Behind the base of a robot arm, a plate full of sockets needs a housing that stands it off the casting. Heights here are from the base's mounting face, widths from its centre line. The base offers a milled face with a window from 36 to 168 mm high and 76 mm to each side, and six M6 threads at ±87 mm, at heights of 32, 102 and 172 mm. The same screws pass through the socket plate, which covers ±96 mm and 20 to 184 mm. Sockets, circuit board and earth stud reach up to 13 mm behind that plate, and their wires turn into the window. A rubber gasket lies on each side, so the housing needs its own earth: an M5 screw through the plate at height 176 on the centre line. Dust and spilt drinks are normal; 100 a year.

This is a deep frame with two flat sealing faces. Milling it from a block would turn most of the metal into chips, so I cast it in A356 in sand. Both faces carry 2 mm of stock and are milled flat for the gaskets. The outside and the window have 2° of draft, so the pattern lifts out of one half of the mould without a core.

The frame is 22 mm deep. With a gasket squeezed to 0.8 mm on each side, the plate stands 23.6 mm off the casting. The sockets and stud take 13 mm of that, so 10.6 mm is left in front of the window for the wires to turn. Its sides are about 21 mm wide, enough for the 6.6 mm screw holes with a sealing land all round. The roof slopes down towards the plate, from 214 to about 187 mm, so the milled face still backs the gasket up to the plate's top edge at 184. The roof ends behind the plate and doesn't shelter that joint: a spilt drink runs down over it, and the gasket alone keeps it out. The gaskets insulate the box, so an M5 thread, 10 mm deep, takes the earthing screw.

The model, in CadQuery:

```python
"""Connector box."""

import math
import cadquery as cq

LEAD = 2  # cast stock on each machined face
DRAFT = 2
DRILL_POINT = 140

NECK_X = -198
NECK_HALF = 100
WINDOW_HALF, WINDOW_Z = 76, (36, 168)
BOX_DEPTH = 22
BOX_Z = (16, 214)
BOX_SLOPE = (18, 28)
GASKET = 0.8
BOX_REAR = NECK_X - GASKET - BOX_DEPTH
BOX_SPOTS = [(s * 87, z) for s in (-1, 1) for z in (32, 102, 172)]
SCREW_CLEARANCE = 6.6


def rounded_box(width, height, r):
    return cq.Sketch().rect(width, height).vertices().fillet(r)


# The connector box as cast: a frame with a sloping roof.
front = cq.Plane(
    origin=(NECK_X - GASKET + LEAD, 0, sum(BOX_Z) / 2),
    xDir=(0, -1, 0),
    normal=(-1, 0, 0),
)
skin = (
    cq.Workplane(front)
    .placeSketch(rounded_box(2 * NECK_HALF, BOX_Z[1] - BOX_Z[0], 10))
    .extrude(BOX_DEPTH + 2 * LEAD, taper=DRAFT)
)

roof = (
    cq.Workplane("XZ")
    .polyline([
        (BOX_REAR - 3, BOX_Z[1] - BOX_SLOPE[1] - 4),
        (BOX_REAR + BOX_SLOPE[0] + 1, BOX_Z[1] + 2),
        (BOX_REAR - 3, BOX_Z[1] + 2),
    ])
    .close()
    .extrude(NECK_HALF + 1, both=True)
)

window = (
    cq.Workplane("YZ", origin=(BOX_REAR - LEAD, 0, sum(WINDOW_Z) / 2))
    .placeSketch(rounded_box(2 * (WINDOW_HALF + 1 + 1.3), WINDOW_Z[1] - WINDOW_Z[0] + 2 * 1.3, 6 + 1.3))
    .extrude(BOX_DEPTH + 2 * LEAD, taper=DRAFT)
)

# Both faces are machined to the depth of the box.
machined = cq.Workplane("YZ", origin=(BOX_REAR, 0, 0)).rect(600, 600).extrude(BOX_DEPTH)

screw_holes = (
    cq.Workplane("YZ", origin=(BOX_REAR, 0, 0))
    .pushPoints(BOX_SPOTS)
    .circle(SCREW_CLEARANCE / 2)
    .extrude(BOX_DEPTH)
)

# earths the box across its gasket
BOND_D, BOND_DRILL = 5, 4.2
BOND_DEPTH, BOND_DRILL_DEPTH = 10, 12
bond_point = BOND_DRILL / 2 / math.tan(math.radians(DRILL_POINT / 2))
bond_thread = (
    cq.Workplane("XZ", origin=(BOX_REAR, 0, 176))
    .polyline([
        (0, 0),
        (0, BOND_D / 2),
        (BOND_DEPTH, BOND_D / 2),
        (BOND_DEPTH, BOND_DRILL / 2),
        (BOND_DRILL_DEPTH, BOND_DRILL / 2),
        (BOND_DRILL_DEPTH + bond_point, 0),
    ])
    .close()
    .revolve(360, (0, 0, 0), (1, 0, 0))
)

result = (
    skin.cut(roof)
    .cut(window)
    .intersect(machined)
    .cut(screw_holes)
    .cut(bond_thread)
)
```
